- Job: the output of a humanoid robot's hip drive. It joins the gear to the leg's next link.
- Datum: drive axis; z = 0 on the link's face, with the drive toward -z.
- Link: recess 48 mm across and 1.5 deep; six M5 x 12 screws on a 38 mm circle, entering 8.5 mm; one 2.5 mm dowel on the same circle.
- Crossed roller bearing: inner ring bore 50, from z = -17 to -4, ground to width 0/-0.02, abutment up to 56 mm. A loose 4 mm ring fills the space from there to the link.
- Flexspline: boss 38 mm across with its face at z = -19, centre hole 8, six M5 screws on a 26 mm circle, entering 7.5 mm.
- Rotor's front bearing: bore 4, z = -44 to -40. A 2 mm encoder pin sits on the axis at that end.
- Housing bore behind the bearing: 57.5 mm.
- Loads: 100 N·m torque at peak, 263 N·m tilt.
- Sealed, greased interior. 40 a year.

The tilt must reach the bearing without passing through the thin flexspline. So the body is a 50 mm journal with a 56 mm collar, 3.5 thick, behind the inner ring. The link pulls ring and spacer against that collar. The room between them is 16.97 mm for 17 mm of rings, so 0.03 mm of squeeze holds them firmly, or 0.01 mm if the bearing's ring is at its narrowest.

All the main surfaces are round and coaxial, so it is turned from 7075-T6 in one piece and then drilled. A 39 mm recess, 1.5 deep, takes the flexspline's boss. A 7.96 mm stub centres the flexspline and ends in a 4 mm journal for the rotor's bearing, with a 2 mm hole, 6 deep, for the encoder pin.

Six M5 screws at about 10 kN each, with friction of 0.15 on a 19 mm radius, hold 6 × 10 × 0.15 × 19 = 171 N·m against the 100 asked. The threads are drilled 12.5 mm deep.

The part in CadQuery (millimetres):

```python
"""Hip output flange. The link clamps the bearing's inner ring against the collar, by a spacer. The flexspline sits in the recess and carries torque only.

Here z = 0 lies 8 mm behind the link's face, on the drive's side, so the link's face is z = 8."""

import cadquery as cq

PITCH = 0.8  # of the M5 output screws
LEAD_IN, SLIP, END_FLOAT = 0.4, 0.04, 0.2
EDGE = 0.3  # chamfer on the collar and the journal's end
NIP = 0.03  # each ring of an output bearing is clamped in a room so much shorter than itself
DOWEL_D = 2.5
B684 = (4, 9, 4)
PILOT = 2  # the floor of the dowel hole; the flexspline's face is also reckoned from it

PLATE = 7  # thickness of the bracket that holds the drive
LINK, OUT = PLATE + 1, PLATE + 2.5
LARGE_BEARING, LARGE_GEAR = (35, 60, 10), 29
BEARING = (50, 80, 13)
FLANGE = 48
OUTPUT = (38, 5, 12, 3.5)  # bolt circle, thread, screw length, grip
GEAR = 32  # length of the gear housing
BOSS = (38, 26, 6, 5, 10, 2.5)  # flexspline: diameter, bolt circle, count, thread, screw length, thickness
HIP_FLOOR = -9
HIP_SHOULDERS = (56, 73)
HIP_COLLAR_T = 3.5
STEM_D = 2
STEM_SEAT = 6

bore, (circle, size, length, grip), collar = BEARING[0], OUTPUT, HIP_FLOOR - HIP_COLLAR_T
floor, end, head = PILOT - LARGE_BEARING[2] + LARGE_GEAR - GEAR, -GEAR - B684[2], FLANGE - SLIP
stem = 8 - SLIP

# half section, (radius, z)
profile = [
    (0, OUT),
    (head / 2 - LEAD_IN, OUT),
    (head / 2, OUT - LEAD_IN),
    (head / 2, LINK - 0.5),
    (bore / 2 - LEAD_IN, LINK - 0.5),
    (bore / 2, LINK - 0.5 - LEAD_IN),
    (bore / 2, HIP_FLOOR + NIP),
    (HIP_SHOULDERS[0] / 2, HIP_FLOOR + NIP),
    (HIP_SHOULDERS[0] / 2, collar + EDGE),
    (HIP_SHOULDERS[0] / 2 - EDGE, collar),
    ((BOSS[0] + 1) / 2, collar),
    ((BOSS[0] + 1) / 2, floor),
    (stem / 2, floor),
    (stem / 2, 1 - GEAR + LEAD_IN),
    (stem / 2 - LEAD_IN, 1 - GEAR),
    (5.4 / 2, 1 - GEAR),
    (5.4 / 2, END_FLOAT - GEAR),
    (B684[0] / 2, END_FLOAT - GEAR),
    (B684[0] / 2, end + EDGE),
    (B684[0] / 2 - EDGE, end),
    (0, end),
]
body = cq.Workplane("XZ").polyline(profile).close().revolve(360, (0, 0), (0, 1))

stem_hole = cq.Workplane("XY", origin=(0, 0, end)).circle(STEM_D / 2).extrude(STEM_SEAT)

# both bolt circles straddle the x axis
screw_depth = length - grip + 5 * PITCH
output_holes = (
    cq.Workplane("XY", origin=(0, 0, OUT))
    .polarArray(circle / 2, 30, 360, 6)
    .circle(size / 2)
    .extrude(-screw_depth)
)
dowel_hole = (
    cq.Workplane("XY", origin=(0, 0, PILOT))
    .center(circle / 2, 0)
    .circle(DOWEL_D / 2)
    .extrude(OUT - PILOT)
)
flex_holes = (
    cq.Workplane("XY", origin=(0, 0, floor))
    .polarArray(BOSS[1] / 2, 180 / BOSS[2], 360, BOSS[2])
    .circle(BOSS[3] / 2)
    .extrude(BOSS[4] - BOSS[5] + 3.5)
)

result = body.cut(stem_hole).cut(output_holes).cut(dowel_hole).cut(flex_holes)
```
